- Hot air from a lamp house collects in a stainless sheet hood and leaves through this outlet to the exhaust hose.
- Hood: flat upright wall, 1.5 mm thick, with a 47 mm hole. The outlet starts on the wall's outer face, square to it, and must be airtight there.
- Hose cuff: ABS, with a 49.4 mm bore that starts 118 mm from the wall and ends at a shoulder at 145 mm. It is pressed on and must stay on without a clip.
- Air: about 6 l/s, drawn by 300 Pa, at up to some 70 °C. The outlet should cost only a few pascals.
- Load: hose and cuff weigh about 0.5 kg, so 5 N, taken at 205 mm from the wall.
- It stays visible and is wiped clean.
- The yearly number is 40.

A length of stock 304 tube, 50 mm across with a 1.5 mm wall, already is most of this part. It matches the hood in alloy and thickness, so the two weld evenly, and its 47 mm bore continues the hood's hole without a step.

- Air at 6 l/s through 1,735 mm² moves at 3.5 m/s. That is a dynamic pressure of about 7 Pa out of the 300 Pa available.
- The tube is parted off at 145 mm, where its end meets the cuff's shoulder.
- The last 49 mm are turned down to 49.5 mm. Tube as delivered is not true enough for a press fit; the turned seat is 0.1 mm larger than the cuff's bore over 27 mm. That press is lost on hot air: ABS grows by about 90 millionths per kelvin and steel by 17, so from 20 to 70 °C the cuff's bore gains 49.4 mm × 0.000073 × 50 = 0.18 mm on the seat and ends some 0.08 mm loose. On the press alone, the cuff could slip off. So two M3 × 6 screws hold it, in opposite tapped holes in the seat, 131 mm from the hood. The seat's 1.25 mm wall gives them two and a half turns of thread, enough to keep a 0.5 kg hose and cuff from sliding off. The cuff's designer is asked for two 3.4 mm holes to match, 13 mm from the cuff's end nearest the hood.
- The hose's weight hardly matters: 5 N × 205 mm over a section modulus of 2,690 mm³ is 0.4 MPa at the hood.

Passivating leaves a bare surface that can be wiped.

The model, in FreeCAD:

```python
"""Hood spigot."""

import FreeCAD as App
import Part
from FreeCAD import Vector

HOOD_SHEET = 1.5
SPIGOT = 50
SPIGOT_LENGTH = 145
SPIGOT_BORE, CUFF_SEAT, CUFF_START = SPIGOT - 2 * HOOD_SHEET, 49.5, 118
CUFF_SCREW, CUFF_SCREW_Z = 3, 131  # two M3 screws hold the cuff when heat loosens its press

shoulder = CUFF_START - 22
spigot = Part.makeCylinder(SPIGOT / 2, shoulder)
spigot = spigot.fuse(Part.makeCylinder(CUFF_SEAT / 2, SPIGOT_LENGTH - shoulder, Vector(0, 0, shoulder)))
spigot = spigot.cut(Part.makeCylinder(SPIGOT_BORE / 2, SPIGOT_LENGTH))
# M3 through both walls, drawn at the thread's outer diameter
spigot = spigot.cut(Part.makeCylinder(CUFF_SCREW / 2, SPIGOT, Vector(0, -SPIGOT / 2, CUFF_SCREW_Z), Vector(0, 1, 0)))

result = spigot.removeSplitter()
Part.show(result)
```
